Forearms lean with 100 N on the front edge of a biosafety cabinet, which is the bare upper edge of a 1.5 mm sheet wall leaning back 7°, and 2,000 covers a year must make it comfortable. Taking the wall's upper edge and outer face as datum, M4 threads lie 22 mm below the edge at the middle and 450 mm to each side, and the closed glass sash comes down 13.5 to 19.5 mm in front of the face, where it must land 3 mm above the edge and never on metal. Corner posts leave 1178 mm of width at the wall's face, sash tracks leave 1184 mm in front of it, and a grille leaves 5 mm behind the wall; the surface is wiped daily with 70% ethanol and sometimes bleach.

The same section serves the whole edge, so it is extruded in PVC, sawn to 1170 mm and drilled; a router shapes the ends. PVC also gives the glass a soft landing. Its resistance to the disinfectants is still to be tested.

- **Hook:** a 2 mm groove drops over the 1.5 mm wall, and 3 mm of material above the edge sets the sash's landing height. The rear lip is 2.5 mm thick, which fits in front of the grille.
- **Leg:** 50 mm long and 5 mm thick, it lies on the wall's face and takes the three screws, which sit under the wing.
- **Wing:** it curves forward and down, so arms meet a broad radius instead of an edge. With 100 N on 100 mm of its tip, the 5 mm root sees 100 × 41.5 / 417 = 10 MPa.
- **Ends:** the wing tapers by 10 mm to a 10 mm corner, so no sharp end sticks out.

CAD program (build123d, mm):

```python
"""Armrest. x runs along the wall's upper edge, y (v) up the wall from that edge,
and z (w) out of the wall, from 1.5 mm in front of its outer face."""

from build123d import *

T = 1.5
M4 = 4.5
TRAY_X = 585
ARMREST_W = 3.5
ARMREST_LEG, ARMREST_TIP, ARMREST_REACH = -50, -31, 45  # v, v and w
ARMREST_SECTION = [(ARMREST_LEG, -T, 1), (ARMREST_LEG, ARMREST_W, 2), (-2, ARMREST_W, 4), (-2, 21, 20), (-21, ARMREST_REACH - 5, 15),
                   (ARMREST_TIP, ARMREST_REACH - 5, 2), (ARMREST_TIP, ARMREST_REACH, 2), (-19, ARMREST_REACH, 20), (3, 23, 25), (3, -6, 4),
                   (-14, -6, 1), (-14, -3.5, 1), (0, -3.5), (0, -T)]  # v, w, radius
ARMREST_TAPER, WING_CORNER, LEG_CORNER, WING_ROOT = 10, 10, 6, (-2, 10)  # the wing's ends are cut back from this v and w
ARMREST_SCREWS = [(x, -22) for x in (-450, 0, 450)]  # under the wing
CUT = Mode.SUBTRACT


def patch(x0, y0, x1, y1, mode=Mode.ADD):
    """Sketches a rectangle between two corners."""
    with Locations(((x0 + x1) / 2, (y0 + y1) / 2)):
        Rectangle(abs(x1 - x0), abs(y1 - y0), mode=mode)


def extrusion(section, length):
    """A length of profile along x; a corner's third number is its radius."""
    with BuildPart() as profile:
        with BuildSketch(Plane.YZ):
            Polygon(*[corner[:2] for corner in section], align=None)
            for v, w, radius in [corner for corner in section if len(corner) == 3]:
                fillet(vertices().sort_by_distance((v, w, 0))[0], radius)
        extrude(amount=length / 2, both=True)
    return profile.part


with BuildPart() as armrest:
    add(extrusion(ARMREST_SECTION, 2 * TRAY_X))
    with BuildSketch(Plane.XY.offset(WING_ROOT[1])) as scrap:  # the wing's ends taper to round corners
        Polygon((TRAY_X, WING_ROOT[0]), (TRAY_X - ARMREST_TAPER, ARMREST_TIP), (TRAY_X - 30, ARMREST_TIP), (TRAY_X, ARMREST_LEG), align=None)
        fillet(scrap.vertices().sort_by(Axis.X)[1], WING_CORNER)
        mirror(about=Plane.YZ)
    extrude(amount=ARMREST_REACH, mode=CUT)
    with BuildSketch():
        patch(-TRAY_X, ARMREST_LEG, TRAY_X, -ARMREST_LEG)
        fillet(vertices(), LEG_CORNER)
    extrude(amount=2 * ARMREST_REACH, both=True, mode=Mode.INTERSECT)
    with Locations(*ARMREST_SCREWS):
        Cylinder(M4 / 2, 2 * ARMREST_W, mode=CUT)

result = armrest.part
```
